Seven LEDs light the scene for a robot's night camera. Their board needs a carrier that fixes it behind the window and takes away its heat.

Datum: the flat back of the aluminium window frame, and the window's axis. Angles run anticlockwise from the right, seen from the front.

- Frame: four M3 threads on an 86 mm circle at 45 degrees and every 90 from there. Its window is 75 mm wide, and the glass begins 7 mm in front of the datum.
- Board: 74 mm across, 1.6 mm thick, on a 0.5 mm thermal pad. Three M3 screw holes on a 66 mm circle at 30, 150 and 270 degrees.
- Lenses on the board are 12 mm high. They should come close to the glass without touching it.
- A plug on the board's back, 31 mm above the axis, needs a 10 mm opening.
- Heat: 0.25 A at 25.6 V.
- The housing's wall leaves 47 mm from the axis.

150 a year.

All the heat, 25.6 x 0.25 = 6.4 W, has to cross to the window frame, which stands in the open air. A turned dish in 6061 gives it a short way: through the floor under the board, then up a thick rim that is screwed flat to the frame.

The floor is 3.5 mm thick. Between its middle and its edge the metal warms by only about 1 K: 6.4 / (4 pi x 167 x 0.0035). The rim is 8 mm wide, from 76 to 92 mm across, and touches the frame over some 2,000 mm2.

The depth comes from the lenses. Pad, board and lens stack to 14.1 mm, and 7 mm of that may stand in the window. A 7.5 mm pocket leaves 0.4 mm to the glass.

The board's three M3 threads go right through the floor, as does the 10 mm hole for the plug. Four 3.4 mm holes pass through the rim.

The part in build123d (millimetres):

```python
"""Lamp cup, about the window's axis. Its back is z = 0 and its rim meets the frame's back at z = 11; z points to the front, y up."""

import math
from collections import namedtuple
from build123d import *

X, Y, Z = Vector(1, 0, 0), Vector(0, 1, 0), Vector(0, 0, 1)
PITCH = {2: 0.4, 3: 0.5, 4: 0.7, 5: 0.8, 6: 1, 12: 1.75}
CLEAR = {2: 2.4, 3: 3.4, 4: 4.5, 5: 5.5, 6: 6.6}
LAMP_CUP = (92, 76, 11, 7.5)
LAMP_CUP_BOLTS = 86
LAMP_BOARD_BOLTS = 66


def place(point, way=Z, across=None):
    """A frame at the point, with its z along the way."""
    way = Vector(way)
    return Location(Plane(point, x_dir=across or (X if abs(way.X) < 0.9 else Y), z_dir=way))


def circle_of(d, count, start=0):
    return [(d / 2 * math.cos(a), d / 2 * math.sin(a)) for a in (math.radians(start + k * 360 / count) for k in range(count))]


def outline(points):
    """A polygon; a third number rounds that corner."""
    turn = sum(a[0] * b[1] - a[1] * b[0] for a, b in zip(points, [*points[1:], points[0]]))
    with BuildSketch() as sketch:
        Polygon(*[tuple(p[:2]) for p in (points if turn > 0 else points[::-1])], align=None)
        for x, y, *radius in points:
            if radius and radius[0]:
                fillet(sketch.vertices().sort_by_distance((x, y, 0))[0], radius[0])
    return sketch.sketch


def turned(profile):
    """A round body about z from its section, (radius, z) by (radius, z)."""
    section = Plane.XZ * outline(profile)
    with BuildPart() as body:
        revolve(section, Axis.Z)
    return body.part


Holes = namedtuple("Holes", "points along d depth thread head sink through ream", defaults=(0, None, 0, False, 0))


def drill_size(h):
    return round(h.d - PITCH[h.d], 2) if h.thread else round(h.d - 0.2, 1) if h.ream else h.d


def drill(*tables):
    for h in tables:
        core, wide = drill_size(h) / 2, h.thread or h.ream
        mouth = [(h.head[0] / 2, 0), (h.head[0] / 2, h.head[1]), (h.d / 2, h.head[1])] if h.head else [(h.sink / 2, 0), (h.d / 2, (h.sink - h.d) / 2)] if h.sink else [(h.d / 2, 0)]
        end = [(h.d / 2, h.depth), (0, h.depth)] if h.through else [*([(h.d / 2, wide), (core, wide)] if wide else []), (core, h.depth), (0, h.depth + core * math.tan(math.radians(20)))]
        hole = turned([(0, 0), *mouth, *end])
        with Locations(*[place(p, h.along) for p in h.points]):
            add(hole, mode=Mode.SUBTRACT)


def level(points, z):
    return [(*p[:2], z, *p[2:]) for p in points]


def polar(r, angle, *more):
    return (r * math.cos(math.radians(angle)), r * math.sin(math.radians(angle)), *more)


CUP_OUTSIDE = [(LAMP_CUP[0] / 2 - 0.5, 0), (LAMP_CUP[0] / 2, 0.5), (LAMP_CUP[0] / 2, LAMP_CUP[2])]
CUP_FLOOR = LAMP_CUP[2] - LAMP_CUP[3]
LAMP_LEAD = polar(31, 90)
CUP_HOLES = [Holes(level(circle_of(LAMP_CUP_BOLTS, 4, 45), LAMP_CUP[2]), -Z, CLEAR[3], LAMP_CUP[2], through=True),
             Holes(level(circle_of(LAMP_BOARD_BOLTS, 3, 30), CUP_FLOOR), -Z, 3, CUP_FLOOR, CUP_FLOOR, through=True), Holes([(*LAMP_LEAD, CUP_FLOOR)], -Z, 10, CUP_FLOOR, through=True)]

with BuildPart() as cup:
    add(turned([(0, 0), *CUP_OUTSIDE, (LAMP_CUP[1] / 2, LAMP_CUP[2]), (LAMP_CUP[1] / 2, CUP_FLOOR), (0, CUP_FLOOR)]))
    drill(*CUP_HOLES)

result = cup.part
```
